- Job: lets the user read position marks on the contact slider of a 250 A switch, and closes the opening above it.
- Opening in the cover: 20 x 16 mm through a 4 mm deck.
- Rebate round it, from the underside: 24 x 20 mm, 1.8 mm deep.
- The slider passes 0.25 mm below the deck's underside and travels 21 mm. Nothing may touch it.
- Marks to be seen whole: a bar 11 mm long and a ring 11 mm across, centred on the opening.
- Arc gas can push from below when the switch breaks load. The part must not blow out.
- It should be readable from the side as well as from straight ahead.
- 30,000 a year.

Gas pressure comes from inside, so the window goes in from inside. Its rim of 23.6 x 19.6 mm is larger than the opening, and pressure pushes it against the ledge; glue only holds and seals it. The rim is 1.5 mm thick in a 1.8 mm rebate, so it stays 0.3 mm above the deck's underside and 0.55 mm above the slider.

It is injection moulded in clear flame-retardant polycarbonate, in a polished tool. The gate sits on the rim, out of sight.

The face is arched to a 45 mm radius and stands 1.6 mm above the cover at its middle, which helps reading from the side. A solid block would be 5.3 mm thick and prone to sink marks. It is therefore hollowed from below to 2.2 mm at the middle. The hollow is 16.5 x 12.5 mm, so the 11 mm ring shows whole.

The model, in CadQuery:

```python
"""Window."""

import cadquery as cq

DRAFT, FINE_DRAFT = 1, 0.5
HEIGHT = 42
WINDOW = (20, 16)
WINDOW_PROUD = 1.6
WINDOW_ARCH = 45
WINDOW_RIM, WINDOW_RIM_T, REBATE = (24, 20), 1.5, 1.8
DECK = 38
WINDOW_Z = DECK + REBATE - WINDOW_RIM_T


def pad(size, z0, z1, r=1.5, taper=DRAFT):
    """Oblong pads or pockets: full size at z0, drafted toward z1."""
    plan = cq.Sketch().rect(*size).vertices().fillet(r)
    return cq.Workplane("XY", origin=(0, 0, z0)).placeSketch(plan).extrude(z1 - z0, taper=taper)


top = HEIGHT + WINDOW_PROUD - WINDOW_Z
arch = (
    cq.Workplane("XZ", origin=(0, 0, top - WINDOW_ARCH))
    .circle(WINDOW_ARCH)
    .extrude(WINDOW[1], both=True)
)
window = (
    pad(tuple(s - 0.4 for s in WINDOW_RIM), 0, WINDOW_RIM_T)
    .union(pad(tuple(s - 0.3 for s in WINDOW), WINDOW_RIM_T, top, r=0.6, taper=FINE_DRAFT))
    .intersect(arch)  # its face is arched
    .cut(pad(tuple(s - 3.5 for s in WINDOW), 0, top - 2.2, r=0.8))
)

result = window
```
